- A child pushes this propeller onto a solar toy plane, and may touch it while it turns.
- Datum: the flat face of the nose cap, 8.2 mm across within a rounded 9.6 mm rim, on which the hub rests.
- The cap has a collar, 5 mm across and 1.2 high, then a 3 mm peg with a rounded end, up to 5.2 mm from the face.
- Drive: at most 3,870 rpm; 0.16 mN m at standstill.
- The stand's deck passes about 35 mm from the axis.
- Pushing on should take about 40 N at most, and the hub mustn't crack or work loose.
- It is used in the sun, indoors and out, and gets dropped.
- 500,000 a year.

Weak sun gives little torque, so the propeller must be light and modest in size. It is 54 mm across and clears the deck by about 8 mm. Two leaf-shaped blades, 7.2 mm wide, stand at a constant 18 degrees and thin from 2.3 mm at the root to 1.1 at the tip.

The blades' edges have a 0.5 mm radius for fingers. At full speed the tips move at 11 m/s, and the pull in a blade is below 0.1 MPa.

ABS is tough enough for falls, and moulding gives both blades in one shot. The tool parts along the outermost line of each edge, behind the blade's middle plane on the forward edge and ahead of it on the rear one, so their angle needs no slides. A parting on the middle plane itself would trap the edges by up to 0.2 mm.

The hub is 5.2 mm long. Its back is recessed over the collar, and three flats grip the peg, tight by 0.08 mm. They crush before the hub cracks. The peg's end shows in an eye at the front.

The model, in CadQuery:

```python
"""Propeller."""

import math
import cadquery as cq

CRUSH, HOLE_PLAY = 0.08, 0.14  # a push fit has three flats that are tight on the pin, and three that are clear
PEG_D = 3
COLLAR_D = 5
COLLAR_L = 1.2
HUB_D, HUB_L, HUB_FLATS, HUB_EYE_D, HUB_EYE_L = 9.4, 5.2, 8.4, 2.6, 0.9
BLADE_EDGE = [(1.9, 2.5), (2.8, 8), (3.6, 15.5), (3.1, 21), (1.7, 25.3), (0, 27)]  # (half chord, radius)
BLADE_ROOT_T, BLADE_TIP_T, BLADE_EDGE_R, BLADE_ANGLE, BLADE_Z = 2.3, 1.1, 0.5, 18, 1.9


def tan(degrees):
    return math.tan(math.radians(degrees))


def pin_hole(x, y, d, mouth, floor, lead=0.2, tight=CRUSH, play=HOLE_PLAY, funnel=0):
    """The steel of an upright, six-sided hole that grips a pin of diameter d."""
    r = (d - tight) / 2
    entry = cq.Plane(origin=(x, y, mouth), xDir=(1, 0, 0), normal=(0, 0, floor - mouth))
    depth = abs(floor - mouth)
    # the flats give like crush ribs, so the hub doesn't crack
    tight_flats = cq.Workplane(entry).polygon(3, 4 * r).extrude(depth)
    clear_flats = cq.Workplane(entry).transformed(rotate=(0, 0, 180)).polygon(3, 2 * (d + play)).extrude(depth)
    lead_in = cq.Solid.makeCone(r * 1.16 + lead, r * 0.9, lead + r * 0.26 + funnel, entry.origin, entry.zDir)
    return tight_flats.intersect(clear_flats).union(cq.Workplane(obj=lead_in))


BLADE_PLANE = cq.Plane(origin=(0, 0, BLADE_Z), xDir=(1, 0, tan(BLADE_ANGLE)), normal=(-tan(BLADE_ANGLE), 0, 1))


def propeller_blade():
    """One blade along +y: a leaf with rounded edges that thins toward its tip, set at the pitch angle."""
    leaf = (
        cq.Workplane(BLADE_PLANE)
        .spline(BLADE_EDGE + [(-x, r) for x, r in BLADE_EDGE[-2::-1]])
        .close()
        .extrude(BLADE_ROOT_T, both=True)
    )
    side = [(BLADE_EDGE[0][1] - 0.5, BLADE_ROOT_T / 2), (BLADE_EDGE[-1][1] + 0.5, BLADE_TIP_T / 2)]
    taper = (
        cq.Workplane(cq.Plane(origin=BLADE_PLANE.origin, xDir=(0, 1, 0), normal=BLADE_PLANE.xDir))
        .polyline([(r, -t) for r, t in side] + side[::-1])
        .close()
        .extrude(HUB_D, both=True)
    )
    return leaf.intersect(taper).edges("not %LINE").fillet(BLADE_EDGE_R)


def propeller_bore():
    # clears the cap's collar
    collar = cq.Solid.makeCone(COLLAR_D / 2 + 0.6, COLLAR_D / 2 + 0.2, COLLAR_L + 0.1)
    # the peg's round end shows in this eye
    eye = cq.Solid.makeCone((PEG_D - CRUSH) / 2, HUB_EYE_D / 2, HUB_EYE_L, cq.Vector(0, 0, HUB_L - HUB_EYE_L))
    return (
        cq.Workplane(obj=collar)
        .union(pin_hole(0, 0, PEG_D, COLLAR_L + 0.1, HUB_L - HUB_EYE_L, lead=0.3))
        .union(cq.Workplane(obj=eye))
    )


root = BLADE_EDGE[0][0] + 0.2
propeller = (
    cq.Workplane("XZ")
    .moveTo(HUB_EYE_D / 2 + 0.4, HUB_L)
    .lineTo(0, HUB_L)
    .lineTo(0, 0)
    .lineTo(HUB_D / 2, 0)
    .threePointArc((HUB_D / 2 - 0.9, HUB_L * 0.55), (HUB_EYE_D / 2 + 0.4, HUB_L))
    .close()
    .revolve(360, (0, 0, 0), (0, 1, 0))
    .intersect(cq.Workplane("XY").box(2 * HUB_D, HUB_FLATS, 2 * HUB_D))
)
# the flat behind the blade's root
flat = (
    cq.Workplane("XZ")
    .polyline([
        (-root, 0),
        (root, 0),
        (root, BLADE_Z + root * tan(BLADE_ANGLE)),
        (-root, BLADE_Z - root * tan(BLADE_ANGLE)),
    ])
    .close()
    .extrude(-HUB_FLATS / 2)
)
blade = propeller_blade()
for turn in (0, 180):
    propeller = propeller.union(flat.rotate((0, 0, 0), (0, 0, 1), turn))
    propeller = propeller.union(blade.rotate((0, 0, 0), (0, 0, 1), turn))

result = propeller.cut(propeller_bore())
```
